A small robot's arm hangs in a fork at the end of its shoulder shaft, and this piece is that fork. The datum is the shaft's flange face: 28 mm across, with a 16 mm pilot 1.5 mm long and four M2.5 threads on a 22 mm circle. The arm's swing axis crosses the shaft's axis squarely, 20 mm out. On it, 25.5 mm to one side, lies the face of a servo's disc with a centre screw and four M2 threads on a 14 mm circle; on the other side a pressed bush of 8 mm outside diameter carries a pin. The arm's end is 50 mm wide and sweeps a 15 mm radius, and a cable guide stands 4.5 mm proud of the flange. When the arm is blocked, the disc gives 1.5 N m. Make 100 a year.

Only 5 mm lie between the shaft's flange and the sweeping arm, so the fork's web has to be thin. I bend it from 2 mm aluminium 5052-H32. That leaves 3 mm for low screw heads and the cable guide.

The cheeks are 51 mm apart inside, flush with the servo's disc and 0.5 mm clear of the arm on each side. They are 26 mm wide and end in a 13 mm radius round the axis.

The servo's torque enters through one cheek and twists the web on its way to the shaft: 3 × 1,500/(26 × 2²) = 43 MPa of shear, which the sheet bears.

One cheek has the disc's four 2.2 mm holes and a 6.5 mm hole for the centre screw. The other has the 8 mm seat of the bush, reamed after bending, because a bend shifts a hole that was cut in the flat. The pilot's hole is 16.2 mm.

CAD program (build123d, mm):

```python
"""U-bracket."""

import math
from functools import cache
from build123d import *

FORK_GAP, FORK_H, FORK_DEPTH = 51, 26, 18  # between the cheeks; the cheeks' width; from the web's inner face to the swing axis
SHEET = 2
BEND_R = 2
BEND = SHEET + BEND_R
M2 = 2.2
M25 = 2.7
DISC_PCD = 14
SHAFT_PILOT_D = 16
SHAFT_PCD = 22
BUSH_D = 8


def grid(w, h):
    return [(x, y) for x in (w / 2, -w / 2) for y in (h / 2, -h / 2)]


def bolt_circle(d):
    return grid(d / math.sqrt(2), d / math.sqrt(2))


def flange(edge, angle, width, leaf):
    """A square bend up from the sheet's edge, which lies that far out in that direction, and the leaf on it (x along the edge, y up from the bend)."""
    turn = Rot(0, 0, angle + 90)
    with BuildPart() as bent:
        with BuildSketch(Plane(turn * Plane.YZ.location)):
            with Locations((-edge, BEND)):
                Circle(BEND)
                Circle(BEND_R, mode=Mode.SUBTRACT)
                Rectangle(BEND, BEND, align=Align.MAX, mode=Mode.INTERSECT)
        extrude(amount=width / 2, both=True)
        with BuildSketch(Plane(turn * Pos(0, -edge - BEND_R, BEND) * Plane.XZ.location)):
            add(leaf)
        extrude(amount=SHEET)
    return bent.part


def horn_holes():
    with BuildSketch() as holes:
        Circle(3.25)
        with Locations(*bolt_circle(DISC_PCD)):
            Circle(M2 / 2)
    return holes.sketch


@cache
def make_u_bracket():
    half, axis = FORK_GAP / 2 - BEND_R, FORK_DEPTH - BEND_R
    with BuildPart() as bracket:
        with BuildSketch():
            Rectangle(FORK_H, 2 * half)
            Circle(SHAFT_PILOT_D / 2 + 0.1, mode=Mode.SUBTRACT)
            with Locations(*bolt_circle(SHAFT_PCD)):
                Circle(M25 / 2, mode=Mode.SUBTRACT)
        extrude(amount=SHEET)
        for angle, holes in ((270, horn_holes()), (90, Face(Wire.make_circle(BUSH_D / 2)))):
            with BuildSketch(mode=Mode.PRIVATE) as cheek:
                Rectangle(FORK_H, axis, align=(Align.CENTER, Align.MIN))
                with Locations((0, axis)):
                    Circle(FORK_H / 2)
                    add(holes, mode=Mode.SUBTRACT)
            add(flange(half, angle, FORK_H, cheek.sketch))
    return bracket.part


result = make_u_bracket()
```
